In the drive of a floor robot this gear takes the motion from one stage to the next, slowing it 3.75 to 1 on each side. All teeth are module 0.5, 20°. Heights count from its lower face.

- Driver: a 12-tooth pinion, 14.25 mm away, from z 0 to 2.5. A disc of 20.5 mm diameter sits on it from z 2.5.
- Driven: a 45-tooth wheel, also 14.25 mm away, from z 2.8 to 5.0. Its 4.2 mm hub runs down past z 0.
- Shaft: 2.00 mm steel, with a shoulder at z 5.6 that the gear is pressed up to. It also drives a light load elsewhere, up to 5 N mm.

The driven wheel takes up to 85 N mm when the motor stalls. Normal speed is 519 rpm, in grease. 300,000 a year.

Both centre distances take 57 teeth, so the gear has a 45-tooth wheel below and a 12-tooth pinion above. I make them one piece in acetal. The main torque then passes from tooth to tooth inside the moulding, and the press fit on the shaft carries only the 5 N mm.

The wheel is 2.2 thick, which leaves 0.3 under the driver's disc and 0.6 under the driven wheel. Its tips reach 11.75 mm, so they pass the driven wheel's hub with 0.4 mm of room.

At stall the pinion's teeth push with 85/11.25 = 7.6 N. Over 2.2 mm of face that is about 28 MPa at the root, well under what acetal bears for a short time.

The pinion runs on to z 5.6, where it meets the shoulder. The bore is 1.98 over the full height, and 1.4 mm of plastic remains between it and the pinion's roots. Its 0.2 mm lead-in is at z 5.6, where the shaft enters: at z 0 it would guide nothing, and the 2.00 shaft would start on a sharp 1.98 edge.

The model, in CadQuery:

```python
"""Second gear."""

from math import acos, cos, degrees, pi, radians, sin, tan
import cadquery as cq

SHAFT = 2
GRIP = 0.02  # interference of the bore on the shaft
PRESS_BORE = SHAFT - GRIP
MODULE, PRESSURE, BACKLASH = 0.5, 20, 0.1
PINION_TEETH = 12
WHEEL_TEETH = 45
FACE = 2.2
SECOND_H = 5.6


def polar(radius, angle):
    return (radius * cos(radians(angle)), radius * sin(radians(angle)))


def involute(angle):
    return tan(angle) - angle


def half_tooth(teeth, radius, backlash):
    """Half the angle of an involute tooth at a radius."""
    pitch = MODULE * teeth / 2
    base = pitch * cos(radians(PRESSURE))
    return (pi * MODULE - backlash) / 4 / pitch + involute(radians(PRESSURE)) - involute(acos(min(base / radius, 1)))


def spur(teeth):
    """Outline of a spur gear with a tooth on +x."""
    pitch = MODULE * teeth / 2
    root, tip = pitch - 1.25 * MODULE, pitch + MODULE
    start = max(root, pitch * cos(radians(PRESSURE)))
    middle = (start + tip) / 2

    def at(radius, side, tooth):
        return polar(radius, 360 * tooth / teeth + side * degrees(half_tooth(teeth, radius, BACKLASH)))

    sketch = cq.Workplane("XY").moveTo(*at(root, -1, 0))
    for k in range(teeth):
        if k > 0:
            sketch = sketch.lineTo(*at(root, -1, k))
        if start > root:
            sketch = sketch.lineTo(*at(start, -1, k))
        sketch = (
            sketch.threePointArc(at(middle, -1, k), at(tip, -1, k))
            .lineTo(*at(tip, 1, k))
            .threePointArc(at(middle, 1, k), at(start, 1, k))
        )
        if start > root:
            sketch = sketch.lineTo(*at(root, 1, k))
    return sketch.close()


gear = spur(WHEEL_TEETH).extrude(FACE).union(spur(PINION_TEETH).extrude(SECOND_H))

# the shaft enters from the pinion's end, up to its shoulder
lead = 0.2
result = (
    gear.faces(">Z")
    .workplane(origin=(0, 0, SECOND_H))
    .cskHole(PRESS_BORE, PRESS_BORE + 2 * lead, 90)
)
```
